Under a camera housing, an acrylic dome of 92 mm radius must be held against its O-ring and guarded from knocks without showing in the picture. Measured down from the seat, the dome's 186 mm flange is 6 mm thick, its tip is at 54 mm and the deck at 71 mm; the metal flange above is 224 mm across, with twelve M4 threads on a 212 mm circle, the first 15° from the fore-and-aft line, and a 7 mm anode post on the same circle at 90°. The lens sees from a point 38 mm above the seat, 41° either side of vertical fore and aft and 52° sideways; it works in sea water, and three are needed a year.

Guard and retaining ring can be one piece. The thin flared walls suit printing in PA12, and nylon is kind to acrylic.

The ring is 224 mm across and 13 mm deep. A lip under the dome's flange presses it up, while the outer face stays 0.2 mm off the metal, so the twelve screws squeeze the O-ring and not the ring itself. The post passes through a 7.5 mm hole.

The guard reaches 61 mm below the seat, 7 mm past the dome and 10 mm off the deck. At that depth, 99 mm below the viewpoint, the picture reaches 99 × tan 41° = 86 mm from the lens's axis fore and aft but 127 mm sideways. A full skirt would show at the sides. I keep two petals, fore and aft, which flare out to a radius of 124 mm and narrow from 170 to 105 mm. Each is 3.4 mm thick, but only 2.3 mm where the counterbores of four screws cut into its root, and has two slots.

The part in CadQuery (millimetres):

```python
"""Wide shade. z points up and x forward; z = 0 is the top of the housing, and the seat lies at z = -217."""

from math import cos, radians, sin
import cadquery as cq

DOME_FLANGE_T = 6
SHADE_H = 13
WIDE_D = 224
WIDE_FACE = -217
WIDE_PCD = 212
WIDE_SCREWS = 12
POD_ANODE_POST = (7, 15)
WIDE_ANODE_ANGLE = 90
WIDE_DOME_FLANGE = 186
CLEAR = {3: 3.4, 4: 4.5, 5: 5.5, 6: 6.6, 8: 8.4}


def turned(points):
    """Revolves a half section (r, z) about z."""
    return cq.Workplane("XZ").polyline(points).close().revolve(360, (0, 0, 0), (0, 1, 0))


def rod(spots, d, z0, z1):
    return cq.Workplane("XY", origin=(0, 0, min(z0, z1))).pushPoints(spots).circle(d / 2).extrude(abs(z1 - z0))


def circle_of(pcd, count, start=0):
    return [polar(pcd / 2, start + k * 360 / count) for k in range(count)]


def polar(r, angle):
    return r * cos(radians(angle)), r * sin(radians(angle))


WIDE_SPOTS = circle_of(WIDE_PCD, WIDE_SCREWS, 15)
WIDE_ANODE = polar(WIDE_PCD / 2, WIDE_ANODE_ANGLE)


def shade(d, face, flange, lip, screws, anode, seat, flare, drop, root, tip, vents):
    """The ring that holds a dome, with a petal fore and aft."""
    r, low = d / 2, face - SHADE_H
    skirt = turned([(r - 3.5, low + 1), (r, low + 1), (r + flare, low - drop), (r + flare - 3.5, low - drop)])
    petal = (
        cq.Sketch()
        .polygon([(-root / 2, low + 2), (-tip / 2, low - drop), (tip / 2, low - drop), (root / 2, low + 2), (-root / 2, low + 2)])
        .vertices("<Y")
        .fillet(12)
        .reset()
    )
    petals = skirt.intersect(cq.Workplane("YZ").placeSketch(petal).extrude(d, both=True))
    for width, down in vents:
        petals = petals.cut(cq.Workplane("YZ").center(0, low - down).slot2D(width, 4).extrude(d, both=True))
    ring = turned([(flange / 2 + 0.5, face - 0.2), (r, face - 0.2), (r, low), (lip / 2, low), (lip / 2, face - DOME_FLANGE_T), (flange / 2 + 0.5, face - DOME_FLANGE_T)])
    return (
        ring.union(petals)
        .cut(rod(screws, CLEAR[4], face, low))
        .cut(rod(screws, 7.8, face - seat, low - drop))
        .cut(rod([anode], POD_ANODE_POST[0] + 0.5, face, low))
    )


WIDE_SHADE_SEAT = 10


def make_wide_shade():
    return shade(WIDE_D, WIDE_FACE, WIDE_DOME_FLANGE, 166, WIDE_SPOTS, WIDE_ANODE, WIDE_SHADE_SEAT, 12, 48, 170, 105, [(60, 19), (78, 33)])


result = make_wide_shade()
```
